- The driving gear of a two-gear hydraulic pump, with its shaft. It turns a second gear 1:1 at 31.8 mm centres; that gear will copy its teeth.
- Duty: 5.5 cm³ a turn or more, 800 to 2,200 rpm, 40 bar, 5 N m, up to 1.8 kN of side load.
- Datum: middle of the gear, z toward the drive.
- Bearing faces at z = ±6.03; bushes of 18.02 mm bore from 7 to 22 mm on each side. The rear cover is at z = −23.1.
- The gear runs in a 37 mm bore. Its bearings can shift 0.06 mm toward the wall, besides the play in the bushes.
- An 18 mm lip seal, fitted from the drive end, sits at z = 26 to 32.
- A loose sleeve, splined JIS D2001 15 × 10 × 1.25, has its foot at z = 33.9 with a 90° mouth, 16.5 mm wide. The driving shaft ends at z = 55.4.
- Yearly need: 5,000.

Twelve teeth of module 2.5, 12 mm wide, give 6.1 cm³ a turn. A profile shift of 0.4 keeps them clear of undercut, which starts below 0.3.

The tips are 36.76 mm across. From the 0.12 mm gap, bearing shift takes 0.06 and bush play 0.025, so they still clear the wall by 0.035 mm. Journals of 17.97 mm lie below the 25.75 mm tooth roots, so the hob runs out freely, and small undercuts beside the gear let the grinding wheel finish journals and faces.

Toward the drive, a 20° ramp leads the seal's lip on. A 45° cone then seats the sleeve, and an 11.2 mm neck gives the spline hob its run-out; 5 N m puts 18 MPa in it.

20MnCr5 is turned, hobbed, carburised and ground. The case is 0.5 mm deep, which leaves a tough core in the spline teeth, 1.66 mm wide at their tips.

The part in CadQuery (millimetres):

```python
"""Drive gear."""

from math import acos, cos, pi, radians, sin, sqrt, tan
import cadquery as cq

MODULE, TEETH, SHIFT, PRESSURE_ANGLE, BACKLASH = 2.5, 12, 0.4, 20, 0.05
GEAR_W = 12
POCKET_D = MODULE * (TEETH + 2 + 2 * SHIFT)
TIP_D, ROOT_D = POCKET_D - 0.24, POCKET_D - 4.5 * MODULE  # under pressure the tips run about 0.035 from the wall at the inlet
JOURNAL_D, JOURNAL_L = 17.97, 16.5  # 18 f7
RAMP_D, RAMP_ANGLE = 16, 20  # lead for the shaft seal's lip, DIN 3760
UNDERCUT_D, UNDERCUT_R, CENTRE_D, LEAD = 17.4, 1, 4, 0.5
SPLINE_SIZE, SPLINE_TEETH, SPLINE_MODULE, SPLINE_SHIFT, SPLINE_PLAY = 15, 10, 1.25, 0.8, 0.1
SPLINE_D = SPLINE_SIZE - 0.2 * SPLINE_MODULE
SPLINE_ROOT_D = SPLINE_MODULE * (SPLINE_TEETH + 2 * SPLINE_SHIFT - 2.5)  # the shaft's root, which touches nothing, lies 0.3 deeper for a stock hob
SPLINE_L, SPLINE_LEAD, NECK_D, NECK_L = 10, 1.5, 11.2, 10.5  # the neck lets the hob run out
SLEEVE_Z = 57
SLEEVE_MOUTH = 16.5
BLOCK_H = 17
FILM = 0.03
FLOAT = 0.07
POCKET_H = GEAR_W + 2 * (FILM + BLOCK_H + FLOAT)
GEAR_Z = POCKET_H / 2
SHOULDER = SLEEVE_Z + (SLEEVE_MOUTH - RAMP_D) / 2 - GEAR_Z
NECK_FOOT = SHOULDER + (RAMP_D - NECK_D) / 2
SHAFT_END = SHOULDER + NECK_L + SPLINE_L
REAR_END = GEAR_W / 2 + JOURNAL_L


def toothed(outline, module, teeth, shift, backlash, root_d, tip_d):
    """An involute outline with a tooth on +x; a root under the base circle is fully rounded."""
    angle = radians(PRESSURE_ANGLE)
    thickness = module * (pi / 2 + 2 * shift * tan(angle)) - backlash
    base, root, tip = module * teeth / 2 * cos(angle), root_d / 2, tip_d / 2
    start = max(base + 0.02, root)

    def involute(a):
        return tan(a) - a

    def at(r, a):
        return r * cos(a), r * sin(a)

    radii = [start + (tip - start) * (i / 5) ** 2 for i in range(6)]
    flank = [(r, thickness / module / teeth + involute(angle) - involute(acos(base / r))) for r in radii]
    for turn in (2 * pi * i / teeth for i in range(teeth)):
        rising = [at(r, turn - a) for r, a in flank]
        falling = [at(r, turn + a) for r, a in reversed(flank)]
        outline = (
            outline.spline(rising)
            .threePointArc(at(tip, turn), falling[0])
            .spline(falling)
            .threePointArc(at(root, turn + pi / teeth), at(start, turn + 2 * pi / teeth - flank[0][1]))
        )
    return outline.close()


def journal_profile(end, end_d=JOURNAL_D - 2 * LEAD, angle=45):
    """(r, z) of the tapered end of a journal."""
    r = JOURNAL_D / 2
    return [(r, end - (r - end_d / 2) / tan(radians(angle))), (end_d / 2, end)]


def spline_profile():
    """(r, z) from the shaft's shoulder to its tip."""
    start, r = SHOULDER + NECK_L, SPLINE_D / 2
    return [(NECK_D / 2, NECK_FOOT), (NECK_D / 2, start), (r, start), (r, SHAFT_END - SPLINE_LEAD), (r - SPLINE_LEAD, SHAFT_END)]


def turned(profile):
    """One side of the shaft from the gear's middle, with the undercut at the gear's face and a centre in the end."""
    face, r, end = GEAR_W / 2, JOURNAL_D / 2, profile[-1][1]
    undercut_x, undercut_z = UNDERCUT_D / 2 + UNDERCUT_R, face + UNDERCUT_R
    runout = undercut_z + sqrt(UNDERCUT_R**2 - (undercut_x - r) ** 2)
    return (
        cq.Workplane("XZ")
        .polyline([(0, 0), (ROOT_D / 2 - 1, 0), (ROOT_D / 2 - 1, face), (undercut_x, face)])
        .threePointArc((UNDERCUT_D / 2, undercut_z), (r, runout))
        .polyline([*profile, (CENTRE_D / 2, end), (0, end - CENTRE_D / 2 / tan(radians(30)))], includeCurrent=True)
        .close()
        .revolve(360, (0, 0, 0), (0, 1, 0))
    )


def gear_shaft(front):
    """A gear with its rear journal, and the given profile in front; the gear's middle is at z = 0."""
    return (
        toothed(cq.Workplane("XY"), MODULE, TEETH, SHIFT, BACKLASH, ROOT_D, TIP_D)
        .extrude(GEAR_W / 2, both=True)
        .union(turned(front))
        .union(turned(journal_profile(REAR_END)).mirror("XY"))
    )


gear = gear_shaft(journal_profile(SHOULDER, RAMP_D, RAMP_ANGLE) + spline_profile())
gear = gear.edges(
    cq.selectors.BoxSelector((-NECK_D, -NECK_D, NECK_FOOT - 0.1), (NECK_D, NECK_D, NECK_FOOT + 0.1))
).fillet(UNDERCUT_R)

spline_gaps = toothed(
    cq.Workplane("XY", origin=(0, 0, SHAFT_END)).circle(SPLINE_D),
    SPLINE_MODULE, SPLINE_TEETH, SPLINE_SHIFT, SPLINE_PLAY, SPLINE_ROOT_D, SPLINE_D + 0.1,
).extrude(-SPLINE_L)

result = gear.cut(spline_gaps)
```
